An ultracentrifuge's motor hangs under the chamber floor and shares its vacuum. This housing holds stator and lower bearing. Depths are below the floor's underside.

- The floor has a 64 mm hole. A 66 x 5 mm O-ring seals around it, squeezed to 4 mm. Four M5 screws, on a 43 mm radius, hold the housing through rubber bushes with 9 mm necks. Vibration must not reach the floor through metal.
- Stator: steel, 46.08 mm diameter, 24 to 72 mm deep. Winding ends, 41 mm across, add 12 mm each way. It must stay tight 40 K above room temperature.
- Lower bearing: 19 mm outside, 86 to 92 mm deep, floating in a 19 x 1.5 mm O-ring with 0.05 mm play.
- A cap with the upper bearing centres in the bore around the stator; four M3 screws, 27 mm radius.
- The leads' feedthrough, 79 mm deep, has a flat, upright 32 x 18 mm flange, with M3 screws 12 mm above and below its centre, and a 12.8 mm stem. Underneath fit an M5 vibration sensor and an M4 earth screw.
- Fans draw air past the outside.
- 400 a year.

In a vacuum the stator loses its heat mainly through the metal around it, so the housing is aluminium 6061-T6, turned as a closed cup. Nine grooves, 3 mm wide and 6 mm deep, roughly triple the cooled surface where they are cut, and leave 4 mm of wall.

The 46 mm bore is shrunk on to the stator with 0.08 mm of interference. At 40 K the aluminium outgrows the steel by 46 × 0.000011 × 40 = 0.02 mm, so the grip holds.

The lower bearing's 19.05 mm seat and the 46 mm bore are cut in one chucking. The cap centres in that bore, which puts both bearings on one axis.

The 100 mm flange stays 4 mm below the floor and its neck 1 mm clear of the hole, so it meets the floor only through the rubber bushes and the O-ring. A flat milled on the side seats the feedthrough. The threads for its screws, for the cap and for a vibration sensor and earth screw underneath are all blind, to keep the vacuum.

The model, in CadQuery:

```python
"""Drive housing. Heights run up from its foot; the chamber floor's underside is at 98."""

import cadquery as cq

DRIVE_H = 100
DRIVE_R = 33
DRIVE_FLANGE = (88, 94)
DRIVE_FLANGE_R = 50
DRIVE_SEAL = (66, 5)
DRIVE_SCREW_R = 43
DRIVE_GROOVES, GROOVE_W, GROOVE_R = range(42, 83, 5), 3, 27
BEARING, BEARING_Z, BEARING_PLAY, BEARING_SEAL = (8, 19, 6), (6, 92), 0.05, (19, 1.5)  # each outer ring floats in an O-ring and a film of vacuum oil, which damp the armature
STATOR_R = (10.5, 23)
STATOR_Z = 26
CAP_R = 31
CAP_SCREW_R = 27
SHAKE_Y = -20
BOND_Y = 20
LEADS_X = 31.5
LEADS_Z = 19
LEADS_D = 13
LEADS_SCREW = 12


def turned(profile):
    """A body of revolution from its (r, z) outline."""
    return cq.Workplane("XZ").polyline(profile).close().revolve(360, (0, 0), (0, 1))


def ring(inner, outer, low, high):
    return turned([(inner, low), (outer, low), (outer, high), (inner, high)])


def drill(places, d, depth, tap=0):
    """Drilled holes; a tapped one is plain at its major diameter, over a pilot three pitches deeper."""
    holes = places.circle(d / 2).extrude(-depth)
    if tap:
        holes = holes.union(places.circle((d - tap) / 2).extrude(-(depth + 3 * tap)))
    return holes


SEAT_BORE_R = (BEARING[1] + BEARING_PLAY) / 2
SEAT_GROOVE_R, SEAT_GROOVES = BEARING[1] / 2 + 0.85 * BEARING_SEAL[1], [(z + BEARING[2] / 2 - 1, z + BEARING[2] / 2 + 1) for z in BEARING_Z]
HOUSING_BORE = [(STATOR_R[1], DRIVE_H), (STATOR_R[1], STATOR_Z), (STATOR_R[1] - 1, STATOR_Z), (STATOR_R[1] - 1, BEARING_Z[0] + BEARING[2]),
                (SEAT_BORE_R, BEARING_Z[0] + BEARING[2]), (SEAT_BORE_R, BEARING_Z[0]), (8.5, BEARING_Z[0]), (8.5, 4), (0, 4)]
HOUSING_FOOT = [(DRIVE_R, 0), (DRIVE_R, DRIVE_FLANGE[0]), (DRIVE_FLANGE_R, DRIVE_FLANGE[0])]
HOUSING_HEAD = [(CAP_R, DRIVE_H), (CAP_R, DRIVE_H - 3), (DRIVE_SEAL[0] / 2, DRIVE_H - 3), (DRIVE_SEAL[0] / 2, DRIVE_FLANGE[1]), (DRIVE_FLANGE_R, DRIVE_FLANGE[1])]

flange = cq.Workplane("XY", origin=(0, 0, DRIVE_FLANGE[1]))
top = cq.Workplane("XY", origin=(0, 0, DRIVE_H))
side = cq.Workplane("YZ", origin=(LEADS_X, 0, LEADS_Z))
bottom = cq.Workplane("YX")  # local x runs along y, the normal points down
HOUSING_HOLES = [
    drill(flange.polarArray(DRIVE_SCREW_R, 45, 360, 4), 9, DRIVE_FLANGE[1] - DRIVE_FLANGE[0]),
    drill(top.polarArray(CAP_SCREW_R, 0, 360, 4), 3, 8, 0.5),
    drill(side, LEADS_D, 12),
    drill(side.pushPoints([(0, -LEADS_SCREW), (0, LEADS_SCREW)]), 3, 5.3, 0.5),
    drill(bottom.pushPoints([(SHAKE_Y, 0)]), 5, 6, 0.8),
    drill(bottom.pushPoints([(BOND_Y, 0)]), 4, 7.5, 0.7),
]

housing = turned([(0, 0), *HOUSING_FOOT, *HOUSING_HEAD[::-1], *HOUSING_BORE])
housing = housing.cut(ring(SEAT_BORE_R - 1, SEAT_GROOVE_R, *SEAT_GROOVES[0]))
for z in DRIVE_GROOVES:
    housing = housing.cut(ring(GROOVE_R, DRIVE_R, z, z + GROOVE_W))
housing = housing.cut(
    cq.Workplane("XY", origin=(LEADS_X, 0, 0)).box(DRIVE_R - LEADS_X, 2 * DRIVE_R, 2 * LEADS_Z, centered=(False, True, False))
)
for holes in HOUSING_HOLES:
    housing = housing.cut(holes)

result = housing
```
